- Closes one end of a sheet-steel switch box, 432 wide and 190 deep, and carries the operating shaft. 1,500 a year, indoors.
- Datum: y from the box's middle, z from its back, and the wall's outer plane.
- Box: flanges 22 wide, with M5 nuts at (±202, 127), (±202, 30) and (±174, 13).
- Cover: underside at z 188.5. Its rim hangs 2.5 outside the wall from z 175 up. Catch and keeper cross the top edge between y -9.5 and 82.
- Shaft: 20 diameter at (45, 95). Its 26 collar bears from inside, 2 outboard of the datum plane; a 40 disc spring presses back with 850 N, 4 outboard.
- Hanger bolts: two M6 at z 30, carrying half of 27 kg. They sit at y -80 and 40 or, to set the hanger at another height, at y -60 and 20; all four places need a thread.
- Catch: two rivets, with tenons of 6 diameter, at (-18, 152) and (18, 138).
- Pawl: two posts of 12 diameter, at (88, 160) and (139, 174).

The shaft's collar and the disc spring want a seat 2 to 4 mm outside the wall's plane. I use 2 mm S355 sheet and raise a pad of 122 x 56 mm by 4 mm around the shaft, which seats both. Its 45 degree walls also stiffen the sheet where the handle pulls. The turret press forms the pad in the same run as the holes, so no large die is needed. A second pad, 70 x 12 mm, lies lower down.

The top edge is bent inward into a 12 mm lip under the cover, and cut away from y -9.5 to 82 for catch and keeper. The hanger holes are 8.7 mm for M6 clinch nuts, so the bolts go in from outside. Screw holes are 5.8 mm, to take up the box's tolerance. The post holes are 12.1 mm, for posts welded in flush. At the sides and the back the outline stays 0.5 mm inside the box's.

The part in build123d (millimetres):

```python
"""Handle wall."""

from build123d import *

SHEET = 1.5
WALL = 2
PLAY = 0.3
M5_HOLE = 5.5
M6_CLINCH = 8.7
SIDES = (-1, 1)
WIDTH = 432
DEPTH = 190
HALF, TOP = WIDTH / 2, DEPTH - SHEET
LIP = 12
LIP_HALF = 192
WALL_INSET = 0.5
WALL_SCREWS = [(s * y, z) for s in SIDES for y, z in ((202, 127), (202, 30), (174, 13))]
EMBOSS, PAD_R = 4, 5
PADS = [(49, 95, 122, 56), (-66, 62, 70, 12)]  # y, z, length, height
LIP_GAP = (-9.5, 82)  # for catch and keeper
CATCH_PIVOT = (-18, 152)
CATCH_ANCHOR = (18, 138)
CATCH_TAIL = -4
SHOULDER = 8
TENON_HOLE = 6.2
SPRING_ROOM = CATCH_ANCHOR[0] - SHOULDER / 2 - CATCH_PIVOT[0] - CATCH_TAIL
SPRING_EYE = 5
DUCT_Y = -20
HANGER_BOLTS = (60, 40)
HANGER_Z = 30
SHAFT = (45, 95)
KEY = 20
JOURNAL = 12
PAWL_PIVOT = (88, 160)
PAWL_EAR = 14
PAWL_COLLAR = 20
PAWL_ANCHOR = (PAWL_PIVOT[0] + SPRING_EYE + SPRING_ROOM + PAWL_COLLAR / 2, PAWL_PIVOT[1] + PAWL_EAR)
CUT = Mode.SUBTRACT


def section(points, thickness, radius=None):
    """Bent sheet along its middle line; the inside radius is one thickness unless given."""
    with BuildSketch() as shape:
        with BuildLine():
            FilletPolyline(*points, radius=(radius or thickness) + thickness / 2)
        trace(line_width=thickness)
    add(shape.sketch)


def patch(x0, x1, y0, y1, mode=Mode.ADD):
    with Locations(((x0 + x1) / 2, (y0 + y1) / 2)):
        Rectangle(abs(x1 - x0), abs(y1 - y0), mode=mode)


def discs(diameter, *centres, mode=Mode.ADD):
    with Locations(*centres or [(0, 0)]):
        Circle(diameter / 2, mode=mode)


def holes(diameter, *centres):
    discs(diameter, *centres, mode=CUT)


def emboss(face, x, y, length, width, radius, rise, thickness):
    """A raised pad with walls at 45 degrees, hollow from behind."""
    for depth, mode in ((0, Mode.ADD), (thickness, CUT)):
        with BuildPart() as pad:
            for spread in (rise, 0):
                with BuildSketch(face.offset(rise - spread - depth)), Locations((x, y)):
                    RectangleRounded(length + 2 * spread, width + 2 * spread, radius + spread)
            loft(ruled=True)
        add(pad.part, mode=mode)


def end_wall(duct_y):
    """Its outer face is x = 0, and its lip points to +x."""
    m = WALL / 2
    with BuildPart() as wall:
        with BuildSketch(Plane.YZ):
            patch(WALL_INSET - HALF, HALF - WALL_INSET, WALL_INSET, TOP - 2 * WALL)
            holes(M5_HOLE + PLAY, *WALL_SCREWS)
            holes(M6_CLINCH, *[(duct_y + s * y, HANGER_Z) for s in SIDES for y in HANGER_BOLTS])
        extrude(amount=WALL)
        with BuildSketch(Plane.XZ):
            section([(m, TOP - LIP), (m, TOP - m), (LIP, TOP - m)], WALL)
        extrude(amount=LIP_HALF, both=True)
    return wall.part


outside = Plane((0, 0, 0), (0, -1, 0), (-1, 0, 0))
with BuildPart() as wall:
    add(end_wall(DUCT_Y))
    for y, z, length, height in PADS:
        emboss(outside, -y, z, length, height, PAD_R, EMBOSS, WALL)
    with BuildSketch(Plane.YZ):
        discs(KEY + PLAY, SHAFT)
        discs(TENON_HOLE, CATCH_PIVOT, CATCH_ANCHOR)
        discs(JOURNAL + 0.1, PAWL_PIVOT, PAWL_ANCHOR)  # the pawl's posts are plug-welded flush
        patch(*LIP_GAP, TOP - 2 * WALL, DEPTH)
    extrude(amount=LIP, both=True, mode=CUT)

result = wall.part
```
